Emergency stop buttons on a rail cart must be easy to hit, but only their heads may stand out of its side. Design the housing that recesses one button.

It goes into a 50 mm hole in a 9 mm steel wall and will be fixed there for good. The button needs a 22.3 mm panel hole. In front of the panel, its collar is 29.5 mm across and 11 mm high; the head is 40 mm across and lies from 20 to 39 mm out. A ring nut of 29 mm diameter clamps it from behind, and the contacts follow it, with free room there. Allow for a blow of 500 N on the head. Dust and occasional damp. Three per cart make 180 a year.

A plain round cup does this, with its floor as the button's panel. The floor lies 20 mm below the wall's outer face, so the underside of the head comes level with that face and the full 19 mm of the head stands proud.

At 180 a year a drawing tool would not pay. I turn the cup from S235 bar, which welds readily to the wall. The outside is 49.8 mm, an easy fit in the 50 mm hole. The floor is 3 mm thick and the side wall 2.9 mm, which leaves a 44 mm bore and 7 mm of room round the button's collar.

A 500 N blow reaches the floor through the collar's rim. The shear is only 500 / (π x 29.5 x 3) = 1.8 MPa. Bending counts for more: the rim lies 7.25 mm inside the side wall, and with the floor taken as a cantilever from there, the stress is about 500 x 7.25 / (π x 29.5 x 3² / 6) = 26 MPa. S235 yields at 235 MPa, so 3 mm is plenty. The central hole is 22.3 mm, and the flat floor seats both collar and nut.

The part in OpenSCAD (millimetres):

```openscad
// Stop cup. Its floor is the stop button's panel; only the red head stands out of the wall.

$fn = 96;

WELD_PLAY = 0.2;  // round a turned piece that is welded into a drilled hole
CUP_D = 50;
CUP_DEEP = 20;
CUP_WALL = 3;
PANEL_HOLE = 22.3;

CUP_OUTSIDE = [for (z = [CUP_DEEP, -CUP_WALL]) [(CUP_D - WELD_PLAY) / 2, z]];
CUP_INSIDE = [
    [PANEL_HOLE / 2, -CUP_WALL],
    [PANEL_HOLE / 2, 0],
    [CUP_D / 2 - CUP_WALL, 0],
    [CUP_D / 2 - CUP_WALL, CUP_DEEP]
];

module cup() {
    rotate_extrude()
        polygon(concat(CUP_OUTSIDE, CUP_INSIDE));
}

cup();
```
